Wound with 1,692 turns of enamelled 0.5 mm wire, this part carries the coil of a valve solenoid and insulates it from the steel around it. It lies between two 5 mm steel washers whose inner faces are at z 0 and z 56, inside a steel shell of 56.4 mm bore and over a 31 mm tube; at x ±1.8, y 23 from the tube's axis it holds two 1.5 mm pins, which point toward -z through a notch in the first washer, 14.2 mm wide and open from y 20.7 outward, and both ends of the wire must reach them. Resin is later moulded round everything, the coil may stay live for a whole shift at 50 °C, and 40,000 are needed a year.

The wire needs as much room as the steel allows, and its two ends need a safe way out. I mould the bobbin in glass-filled nylon, which insulates and stays stiff when warm.

The barrel is 34 mm outside. Its bore is 31.3 mm at the middle and opens by 0.5 degrees toward each end, because two core pins meet there. Between the flanges are 51.4 mm, or 0.547 mm for each of 94 turns in a layer, and 18 layers make 1,692. The flanges are 55.8 mm across, 0.3 mm clear of the shell all round.

At the barrel one flange is 1.6 mm thick, the other 3 mm. Slits through the thick one lead the wire's ends out without crossing the turns. A 3 mm tower on it stands in the washer's notch and gives the pins blind seats 4.2 mm deep, with about 1.7 mm of nylon left between seat and winding. A flat 0.6 mm deep on the rims keeps the gate's stub off the shell.

The model, in FreeCAD:

```python
"""Bobbin."""

import math

import FreeCAD as App
import Part
from FreeCAD import Vector

LEAD_R = 23
COIL_BORE = 31.3
DRAFT = 1
BOBBIN_L = 56
FLANGE_D, FLANGE_T, THICK_FLANGE_T, FLANGE_TAPER, BARREL_D = 55.8, 1.6, 3, 0.2, 34
BARREL_R, BARREL_MOUTH_R = 0.7, 2  # inside and outside of the corners between barrel and flanges
GATE_FLAT = 0.6  # sinks the gate's vestige below the flanges' rims
WINDING_L = BOBBIN_L - THICK_FLANGE_T - FLANGE_T
TOWER_L, TOWER_W, TOWER_H, TOWER_HOLE, PIN_SEAT = 13.8, 4.4, 3, 1.49, 4  # the pins grip by their knurl
SLIT_X = 4.4
SLIT_W = 1.2
SLIT_Y = 16.7
GAP_R = 2
COIL_PIN_X = 1.8


def slope(degrees):
    return math.tan(math.radians(degrees))


POLES = [(-COIL_PIN_X, 0), (COIL_PIN_X, 0)]


def turned(*steps):
    """A round solid about z, through its (diameter, z) corners."""
    points = [Vector(d / 2, 0, z) for d, z in steps]
    profile = Part.Face(Part.makePolygon(points + points[:1]))
    return profile.revolve(Vector(0, 0, 0), Vector(0, 0, 1), 360)


def circles(shape, d):
    """The circular edges of a diameter."""
    return [e for e in shape.Edges if isinstance(e.Curve, Part.Circle) and abs(e.Curve.Radius - d / 2) < 1e-4]


def winding_room(d):
    """What lies between the bobbin's flanges, out to a diameter."""
    flare = FLANGE_TAPER * (d - BARREL_D) / (FLANGE_D - BARREL_D)
    near, far = THICK_FLANGE_T, THICK_FLANGE_T + WINDING_L
    room = turned((BARREL_D, near), (d, near - flare), (d, far + flare), (BARREL_D, far))
    return room.makeFillet(BARREL_R, circles(room, BARREL_D))


def gate_flat(d, height):
    """What a flat for the gate takes off the rim of a flange, at -y."""
    return Part.makeBox(d, 2 * GATE_FLAT, height, Vector(-d / 2, -d / 2 - GATE_FLAT, 0))


def slit_outline(x, z, grow):
    """A slit's outline at a height, grown on all sides."""
    left, right = x - SLIT_W / 2 - grow, x + SLIT_W / 2 + grow
    low, high = SLIT_Y - grow, SLIT_Y + FLANGE_D / 2 + grow
    return Part.makePolygon([
        Vector(left, low, z),
        Vector(right, low, z),
        Vector(right, high, z),
        Vector(left, high, z),
        Vector(left, low, z),
    ])


mouth = COIL_BORE + BOBBIN_L * slope(DRAFT / 2)
bobbin = turned((mouth, 0), (FLANGE_D, 0), (FLANGE_D, BOBBIN_L), (mouth, BOBBIN_L), (COIL_BORE, BOBBIN_L / 2))
bobbin = bobbin.makeFillet(BARREL_MOUTH_R, circles(bobbin, mouth))
bobbin = bobbin.cut(winding_room(FLANGE_D + 1)).cut(gate_flat(FLANGE_D, BOBBIN_L))

# tower that holds the pins, in the flux washer's notch
tower = Part.makeBox(TOWER_L, TOWER_W, TOWER_H, Vector(-TOWER_L / 2, LEAD_R - TOWER_W / 2, -TOWER_H))
tower = tower.makeFillet(GAP_R, [e for e in tower.Edges if e.BoundBox.ZLength > TOWER_H / 2])
bobbin = bobbin.fuse(tower).removeSplitter()

# slits that keep the wire's ends clear of turns and steel
slit_top = THICK_FLANGE_T + BARREL_R
for x in (-SLIT_X, SLIT_X):
    top = slit_outline(x, slit_top, 0)
    bottom = slit_outline(x, -TOWER_H, (slit_top + TOWER_H) * slope(DRAFT))
    bobbin = bobbin.cut(Part.makeLoft([top, bottom], True, True))

# blind seats of the pins
for x, _ in POLES:
    bobbin = bobbin.cut(Part.makeCylinder(TOWER_HOLE / 2, PIN_SEAT + 0.2, Vector(x, LEAD_R, -TOWER_H)))

result = bobbin
Part.show(result)
```
